- Parts the filter space of a desktop fume extractor from the blower below, carries the filter cartridge, and keeps fingers off the blades when it is out.
- Datum: box centre, z = 0 on the post tops.
- Body: 170.2 mm square inside. Posts with 3.1 mm pilot holes at (77, 77), (−77, 77), (−77, −77) and (26, −77). Wall ribs also end at z = 0.
- Blower: axis (−18, −14), 80 mm eye in its top face at z = −2, blades from z = −5.5 down. A foam ring, 104/92 mm, seals against that face.
- Cartridge: 166.6 mm square, wall 1.5 mm, flat underside at z = 8, air leaving all over it.
- Foam 3 mm thick seals to the body wall, squeezed 25 to 30%.
- Loads: 30 N down from the cartridge; 13 N up from air pressure.
- ISO 13857: slots up to 4 mm wide, at least 2 mm from blades.
- Hot irons nearby: flame-retardant.
- 20,000 a year.

Air from the whole cartridge must reach an off-centre eye within 8 mm of height. A 2 mm plate leaves a tray 6 mm deep. Its six ribs point at the eye, so air runs between them, and they end level with the rim to carry the cartridge's middle.

The opening is 92 mm, flared to 104 at the tray floor. In it sit six guard rings with 3.8 mm slots. They hang 2.5 mm below the plate, 0.5 mm into the eye, so the eye's edge closes the outermost slot to 3.5 mm. From there the blades are 3.5 mm away, against the 2 required.

The tray is 166.1 mm square at its foot, which leaves about 2.1 mm for the 3 mm foam. The plate below it is 169.6 mm, so it passes the walls with 0.3 mm a side. The hole at (26, −77) lets it fit only one way.

Plate, ribs and guard are one moulding in flame-retardant ABS. All of it draws straight up and down, without slides.

The model, in CadQuery:

```python
"""Deck. Filter tray with a flared opening and a finger guard over the blower's eye"""

import math

import cadquery as cq

WALL = 2
DRAFT = 1
CLEAR_4 = 4.5
FOOT_PITCH = 154
KEY_POST_X = 26
LOW_BOSS, *CORNER_POSTS = [(x * FOOT_PITCH / 2, y * FOOT_PITCH / 2) for x in (1, -1) for y in (-1, 1)]
POSTS = [*CORNER_POSTS, (KEY_POST_X, -FOOT_PITCH / 2)]  # the odd one keys the deck
BLOWER_AT = (-18, -14)  # impeller axis
DECK_W, DECK_R, DECK_H, TRAY_W, TRAY_R = 169.6, 6.4, 8, 166.1, 4.5
INLET_SEAL_D = 104
INLET_SEAL_BORE = 92
GUARD_R, GUARD_RINGS, GUARD_SLOT = 36.5, 6, 3.8  # ISO 13857: slots up to 4 wide keep 2 from the blades
GUARD_BAR, GUARD_DROP, SPOKES, SPOKE_W, SPOKE_RIB = 1.6, 2.5, 6, 2.5, 1.6


def tapered_square(side, radius, height, angle):
    """A block with round corners that narrows upward from z = 0."""
    outline = cq.Sketch().rect(side, side).vertices().fillet(radius)
    return cq.Workplane("XY").placeSketch(outline).extrude(height, taper=angle)


def guard():
    """Rings that hang into the blower's eye, whose edge bounds the outermost slot"""
    pitch = GUARD_SLOT + GUARD_BAR
    rings = [(GUARD_R - GUARD_BAR / 2 - n * pitch, 0) for n in range(GUARD_RINGS)]
    half = GUARD_BAR / 2
    top = half - WALL * math.tan(math.radians(DRAFT))
    bottom = half - GUARD_DROP * math.tan(math.radians(DRAFT))
    section = [
        (-bottom, -GUARD_DROP),
        (bottom, -GUARD_DROP),
        (half, 0),
        (top, WALL),
        (-top, WALL),
        (-half, 0),
        (-bottom, -GUARD_DROP),
    ]
    bars = (
        cq.Workplane("XZ")
        .placeSketch(cq.Sketch().push(rings).polygon(section))
        .revolve(360, (0, 0, 0), (0, 1, 0))
    )
    sprue = cq.Solid.makeCone(2.1, 2.3, GUARD_DROP, pnt=cq.Vector(0, 0, -GUARD_DROP))  # takes the sprue
    spoke_l = INLET_SEAL_D / 2 + WALL
    star = (
        cq.Sketch()
        .circle(GUARD_R - GUARD_RINGS * pitch)
        .parray(spoke_l / 2, 0, 360, SPOKES)
        .rect(spoke_l, SPOKE_W)
        .reset()
        .clean()
    )
    spokes = cq.Workplane("XY").placeSketch(star).extrude(WALL)
    return bars.union(spokes).union(cq.Workplane(obj=sprue))


tray = tapered_square(TRAY_W, TRAY_R, DECK_H - WALL, DRAFT).translate((0, 0, WALL))
cavity = (
    tapered_square(TRAY_W - 2 * WALL, TRAY_R - WALL, DECK_H, DRAFT)
    .rotate((0, 0, 0), (1, 0, 0), 180)
    .translate((0, 0, DECK_H))
)
deck = (
    tray.cut(cavity)
    .union(tapered_square(DECK_W, DECK_R, WALL, DRAFT))
    .copyWorkplane(cq.Workplane("XY", origin=(0, 0, WALL)))
    .pushPoints([BLOWER_AT])
    .cskHole(INLET_SEAL_BORE, INLET_SEAL_D, 162)
    .union(guard().translate((*BLOWER_AT, 0)))
)

# Ribs run over the guard's spokes to the rim, and back the inlet seal.
rib_star = (
    cq.Sketch()
    .circle(SPOKE_W)  # leaves no knife edges of steel between the ribs
    .parray(DECK_W / 2, 0, 360, SPOKES)
    .rect(DECK_W, SPOKE_RIB)
    .reset()
    .push([(-BLOWER_AT[0], -BLOWER_AT[1])])
    .rect(TRAY_W - WALL, TRAY_W - WALL, mode="i")
    .reset()
    .clean()
)
ribs = (
    cq.Workplane("XY", origin=(*BLOWER_AT, WALL))
    .placeSketch(rib_star)
    .extrude(DECK_H - WALL, taper=DRAFT)
)
deck = (
    deck.union(ribs)
    .copyWorkplane(cq.Workplane("XY", origin=(0, 0, DECK_H)))
    .pushPoints(POSTS)
    .hole(CLEAR_4)
)

result = deck
```
